One carrier for a combat robot's electronics, on four rubber buffers with M6 threads at (±190, ±86). Datum: the centre between them; x across, y to the rear.

M4 screws from above hold:
- speed controller, 160 × 110, 0.8 kg: (±86, −43) and (±86, 37)
- main fuse: (150, −36) and (150, 60)
- small fuses: (±27, 78), (45, 78) and (99, 78)
- receiver strap: (−140, −82) and (−140, −14)

A circuit board stands on M3 standoffs at (−188, 16), (−112, 16), (−188, 68) and (−112, 68). Cables need tying down near (−103, −76), (−103, −16), (−70, 72) and (112, −13).

Walls are at x = ±225 and y = −117; a battery holder begins at y = 112. The loaded carrier goes in and out from above, through a deck opening 416 wide, x = ±208. The underside is 15 above the floor and out of reach once fitted. In a crash the whole sees 22 g. One a year; keep it light.

The underside cannot be reached, so every thread has to be in the tray itself. Flat 5052-H32 sheet, 2 mm thick, takes self-clinching nuts and standoffs, and laser cutting gives outline, window and slots at once.

The outline is 410 × 200 mm with 12 mm corners. It leaves 12 mm to the battery holder and at least 15 mm to the walls, room for the buffers to give. Through the deck opening it passes with 3 mm a side. With its load the tray weighs about 1.4 kg, so a crash puts 1.4 × 216/4 = 76 N on each buffer.

Twelve 5.4 mm holes take M4 nuts pressed in from below, and four of 4.2 mm the standoffs. They are drilled, because a press fit needs a truer hole than the laser leaves. The buffers' screws pass 6.6 mm holes.

Under the controller, which rests on its edges, a window of 130 × 84 mm saves 58 g. Four pairs of 7 × 3 mm slots take cable ties beside the plugs and terminals.

The model, in CadQuery:

```python
"""Tray."""

import cadquery as cq

SIDES = (1, -1)
CLEAR = {3: 3.4, 4: 4.5, 5: 5.5, 6: 6.6, 8: 9, 10: 11, 12: 13}  # clearance holes
STRAP_FOOT = 22
STRAP_SCREW = 7
TRAY_L = 410
TRAY_W = 200
TRAY_T = 2
TRAY_Y = 948
BUFFERS = [(x, TRAY_Y + y) for x in (-190, 190) for y in (-86, 86)]
CONTROLLER_Y = 945
CONTROLLER_HOLES = (86, 40)
FUSE_AT = (150, 960)
FUSE_HOLES = 48
SMALL_FUSE_Y = 1026
SMALL_FUSE_HOLES = 27
CHARGE_FUSE_X = 72
RECEIVER, RECEIVER_AT = (55, 38, 18), (-140, 900)
TIES, TIE_SLOT, TIE_SPAN = [(-103, 872), (-103, 932), (-70, 1020), (112, 935)], (7, 3), 9  # slots for cable ties
BOARD_AT = (-150, 990)
BOARD_HOLES = (38, 26)


def corners(x, y):
    return [(x * a, y * b) for a in SIDES for b in SIDES]


CLINCH = {4: (5.4, 7.9), 5: (6.4, 8.7)}  # hole and body of self-clinching nuts
STANDOFF_D = 4.2
CONTROLLER_SCREWS = [(x, CONTROLLER_Y + y) for x, y in corners(*CONTROLLER_HOLES)]
FUSE_SCREWS = [(FUSE_AT[0], FUSE_AT[1] + s * FUSE_HOLES) for s in SIDES]
RECEIVER_SCREWS = [(RECEIVER_AT[0], RECEIVER_AT[1] + s * (RECEIVER[1] / 2 + STRAP_FOOT - STRAP_SCREW)) for s in SIDES]
SMALL_FUSE_SCREWS = [(x + s * SMALL_FUSE_HOLES, SMALL_FUSE_Y) for x in (0, CHARGE_FUSE_X) for s in SIDES]
TRAY_NUTS = CONTROLLER_SCREWS + FUSE_SCREWS + SMALL_FUSE_SCREWS + RECEIVER_SCREWS
BOARD_SCREWS = [(BOARD_AT[0] + x, BOARD_AT[1] + y) for x, y in corners(*BOARD_HOLES)]


def rounded_plate(length, width, radius):
    return (
        cq.Workplane("XY")
        .box(length, width, TRAY_T, centered=(True, True, False))
        .edges("|Z")
        .fillet(radius)
    )


tray = (
    rounded_plate(TRAY_L, TRAY_W, 12)
    .cut(rounded_plate(130, 84, 12).translate((0, CONTROLLER_Y - TRAY_Y, 0)))
    .faces(">Z")
    .workplane(origin=(0, 0, 0))
    .pushPoints([(x, y - TRAY_Y + s * TIE_SPAN / 2) for x, y in TIES for s in SIDES])
    .slot2D(*TIE_SLOT)
    .cutThruAll()
)
for places, d in [(BUFFERS, CLEAR[6]), (TRAY_NUTS, CLINCH[4][0]), (BOARD_SCREWS, STANDOFF_D)]:
    tray = (
        tray.faces(">Z")
        .workplane(origin=(0, 0, 0))
        .pushPoints([(x, y - TRAY_Y) for x, y in places])
        .hole(d)
    )

result = tray
```
